The front of a 3.6 kg robot cleaner rides on a swivelling roller, and this part holds that roller and turns with it. With the swivel's axis and the floor as datum, it works in a round well whose flat roof is 31 mm up and whose mouth is 10 mm up, and whose radius grows from 20 mm at the roof to 20.2 mm at the mouth; a headed steel stem, 4 mm thick with a 6.4 mm head, goes up through a 4.2 mm hole in the roof. The roller is 22 mm in diameter and 15.2 mm long over its hub, and turns on a 3 mm steel pin with a 4.8 mm head. The whole 35 N may land on it when the robot is set down nose first, hair and wet dirt lie on the floor, and 50,000 are needed yearly.

The fork must swivel freely under 35 N and keep hair away from the swivel. PA6 is tough and slides well against the roof.

A neck of 8 mm rises 4 mm from the fork's top and bears on the well's roof. Its 3.96 mm bore grips the stem.

The roller's axle sits 5 mm off the swivel axis, so the roller trails by itself. At 6 mm the roller's corners would hit the skirt: they would reach 17.4 mm from the axis, and the skirt's inside is at 16.9.

That skirt, 2 mm thick, hangs down to 11 mm above the floor and leaves a ring gap of only 1.3 mm to the well.

Two cheeks, about 2.8 mm thick at the axle, have 2.96 mm bores for the pin. Each carries 17.5 N, or 17.5 / (3 × 2.8) = 2.1 MPa. A 5.4 mm access through the skirt lets the pin's head in. A side pin in the mould forms both bores in line.

The part in CadQuery (millimetres):

```python
"""Caster fork."""

import cadquery as cq

WALL = 2
DRAFT = 0.6
SIDES = (1, -1)  # left, right
BELLY = 10
CASTER_TRAIL = 5
CASTER_D = 22
CASTER_ROOF = 31

top, axle = CASTER_ROOF - 4, (CASTER_TRAIL, CASTER_D / 2)

fork = (
    cq.Workplane("XZ")
    .polyline([
        (1.98, top - WALL), (15, top - WALL), (16.7, top - 3.6), (16.9, BELLY + 1), (18.9, BELLY + 1),
        (18.7, top - 2.8), (15.9, top), (4.1, top), (4, CASTER_ROOF), (1.98, CASTER_ROOF),
    ])
    .close()
    .revolve(360, (0, 0, 0), (0, 1, 0))
)

cheek = (
    cq.Workplane("YZ")
    .polyline([(-8, top - 1), (CASTER_TRAIL - 4, 7.5), (CASTER_TRAIL + 4, 7.5), (11, top - 1)])
    .close()
    .extrude(14, both=True)
)
# the cheeks get thinner downwards by the draft
slabs = (
    cq.Workplane(cq.Plane(origin=(0, 0, top), xDir=(1, 0, 0), normal=(0, 0, -1)))
    .pushPoints([(s * (7.9 + 11) / 2, 0) for s in SIDES])
    .rect(11 - 7.9, 40)
    .extrude(top - 7, taper=DRAFT)
)
fork = fork.union(cheek.intersect(slabs))

fork = fork.cut(cq.Workplane("YZ", origin=(-11.5, *axle)).circle(2.96 / 2).extrude(20 + 11.5))
fork = fork.cut(cq.Workplane("YZ", origin=(11, *axle)).circle(5.4 / 2).extrude(20 - 11))  # room for the pin's head

result = fork
```
